Please design the foot of a camera lift, lying flat on a rover's deck. The datum is the front bolt row on the centre line; x runs rearward.

M8 bolts go down into cross beams at (0, ±116) and (106, ±160). Two 40 mm square posts stand at (110, ±45) and two 20 mm guide rods at (81, ±100), all with M8 threads in their lower ends. The deck has 18 mm holes under the rods only. A spring foot, 80 mm across, sits at (1, 0) with four M5 screws at 34 mm radius, on the diagonals. A tilt sensor takes M4 screws at (56, −36) and (56, −76).

The lift carries 22 kg, 259 mm ahead of the datum, in jolts of 3 g.

The deck starts at x −46. Rails begin at x 130, from 158 mm outward. An antenna fills the left side from 143 mm outward, as far back as x 44. Outdoors; ten a year.

At 3 g the load makes 22 × 9.81 × 3 × 0.259 = 168 Nm about the front bolts. The rear pair holds it down with 1.6 kN. The front row is pressed with this and the load's own 0.65 kN, 2.2 kN in all. Between the front bolts and the rods the plate therefore bends with at most 2.2 kN × 0.081 m = 180 Nm; over its 264 mm width, 10 mm of 6061-T6 sees about 41 MPa. The thickness also gives the M5 and M4 screws full threads in the plate itself, so no nuts are needed below.

The outline follows the room. The front part is 132 mm to each side, which leaves 11 mm to the antenna. Behind it, two ears reach out to 178 mm for the wide rear bolts and stop 3 mm ahead of the rails.

The posts' screws are countersunk from below, because the plate lies on solid deck there. The rods' screws have plain 9 mm holes, as their heads hang in the deck's openings.

Laser cutting gives the outline, and a jig places the holes. It is anodised against the weather.

The part in CadQuery (millimetres):

```python
"""Post plate. Its underside is z = 0, and x = 0 lies 16 mm ahead of the front bolt row."""

import cadquery as cq

CLEAR = {3: 3.4, 4: 4.5, 5: 5.5, 6: 6.6, 8: 9, 10: 11, 12: 13}
COUNTERSINK = {4: 8.96, 5: 11.2, 8: 17.92}  # ISO 10642
POST_PLATE_T = 10
POST_PLATE = [(-24, -132), (84, -132), (96, -178), (143, -178), (143, -80), (150, -72), (150, 72), (143, 80), (143, 178), (96, 178), (84, 132), (-24, 132)]
DECK_BEAMS = {"Front deck beam": (16, 116), "Rear deck beam": (122, 160)}  # x, and y of the post plate's bolts
POST_PLATE_BOLTS = [(x, k * y) for x, y in DECK_BEAMS.values() for k in (-1, 1)]
POST_AT = (126, 45)
ROD_AT = (97, 100)
CAN_X = 17
FOOT_BOLTS = (34, 4)
PLATE_UNITS = {"Inclination sensor": ((72, -56), (24, 28, 16), False)}
DOWN = (0, 0, -1)


def feet(centre, size, along_x):
    """The two screw holes of a bought box."""
    return [(centre[0] + k * (size[0] / 2 + 6) * along_x, centre[1] + k * (size[1] / 2 + 6) * (not along_x)) for k in (-1, 1)]


def both_sides(point):
    return [(point[0], -point[1]), point]


underside = cq.Workplane(cq.Plane(origin=(0, 0, 0), xDir=(1, 0, 0), normal=DOWN))
radius, count = FOOT_BOLTS

plate = (
    cq.Workplane("XY")
    .polyline(POST_PLATE)
    .close()
    .extrude(POST_PLATE_T)
    .edges("|Z")
    .fillet(5)
)
plate = (
    plate.pushPoints([*POST_PLATE_BOLTS, *both_sides(ROD_AT)])
    .circle(CLEAR[8] / 2)
    .cutBlind(POST_PLATE_T)
)
plate = (
    plate.copyWorkplane(underside)
    .pushPoints(both_sides(POST_AT))
    .cskHole(CLEAR[8], COUNTERSINK[8], 90)
)
plate = (
    plate.copyWorkplane(cq.Workplane("XY", origin=(CAN_X, 0, 0)))
    .polarArray(radius, 45, 360, count)
    .circle(5 / 2)
    .cutBlind(POST_PLATE_T)
)
plate = (
    plate.copyWorkplane(cq.Workplane("XY"))
    .pushPoints(feet(*PLATE_UNITS["Inclination sensor"]))
    .circle(4 / 2)
    .cutBlind(POST_PLATE_T)
)

result = plate
```
